On the front shaft of a small gear motor, this part turns rotation into a 5 mm throw for a toy's wooden thigh. The shaft is 5.4 mm in diameter with flats 3.7 mm apart, sticks out 9 mm and has a 1.8 mm hole in its end. A fixed plate begins 6 mm behind the shaft's end; the shaft passes it in a 9.4 mm hole. The thigh is 3 mm thick with a 4.9 mm hole, and its back runs 2.7 mm in front of the shaft's end, sweeping across it, so nothing there may stand proud. The thigh must turn freely but not come off. Torque is 10 N mm rated and 30 N mm stalled, at 65 rpm without grease. Plan for 2,000 a year and a mould that opens straight.

A flatted socket, an arm and a bearing pin in one piece make a natural small moulding, and acetal runs dry against wood.

The hub is 8 mm deep over the flats, with walls of about 1.3 mm that thin at the socket's four corners to 1.0 mm under the web and 0.9 mm at the open end. At 8.2 mm across it turns freely in the 9.4 mm hole. The web is 2.7 mm thick, so its face just meets the thigh's back. A 2 mm screw into the shaft sinks in a recess 1.8 mm deep, clear of the sweeping thigh.

The pin is 4.6 mm thick and 3.5 mm long, which leaves the thigh 0.5 mm of end play under a washer and a second screw. In a stall with the force square to the arm it carries 30/5 = 6 N. With its 1.6 mm pilot hole, the stress at the root is about 6 × 1.75/9.4 = 1.1 MPa. Hub and pin point opposite ways, so the tool parts under the web.

CAD program (build123d, mm):

```python
"""Crank. Its web lies on z = 0, the pin stands up from it, and the hub goes down over the shaft's flats"""

from build123d import *

PLY = 3
PLY_PLAY = 0.5  # where the plywood's own thickness sets the gap
PILOT_D = 1.6  # for 2 mm tapping screws
DRAFT = 1
CRANK_R = 5
CRANK_PIN_D, CRANK_W, CRANK_WEB, CRANK_HUB, CRANK_SINK = 4.6, 8.6, 2.7, 8, 1.8
CRANK_PIN_L = PLY + PLY_PLAY
SHAFT_D = 5.4
SHAFT_FLAT = 3.7

with BuildPart() as crank:
    with BuildSketch():
        SlotCenterPoint((0, CRANK_R / 2), (0, CRANK_R), CRANK_W)
    extrude(amount=CRANK_WEB)
    with BuildSketch():
        SlotOverall(SHAFT_D + 2.8, SHAFT_FLAT + 2.8)
    extrude(amount=-CRANK_HUB, taper=DRAFT)
    with BuildSketch():
        Circle(SHAFT_D / 2 + 0.05)
        Rectangle(2 * SHAFT_D, SHAFT_FLAT + 0.1, mode=Mode.INTERSECT)
    extrude(amount=-CRANK_HUB, mode=Mode.SUBTRACT)
    with BuildSketch(Plane.XY.offset(CRANK_WEB)):
        with Locations((0, CRANK_R)):
            Circle(CRANK_PIN_D / 2)
    extrude(amount=CRANK_PIN_L, taper=DRAFT / 2)
    with Locations((0, 0, CRANK_WEB)):
        CounterBoreHole(1.15, 2.1, CRANK_SINK)
    with Locations((0, CRANK_R, 0)):
        Hole(PILOT_D / 2)

result = crank.part
```
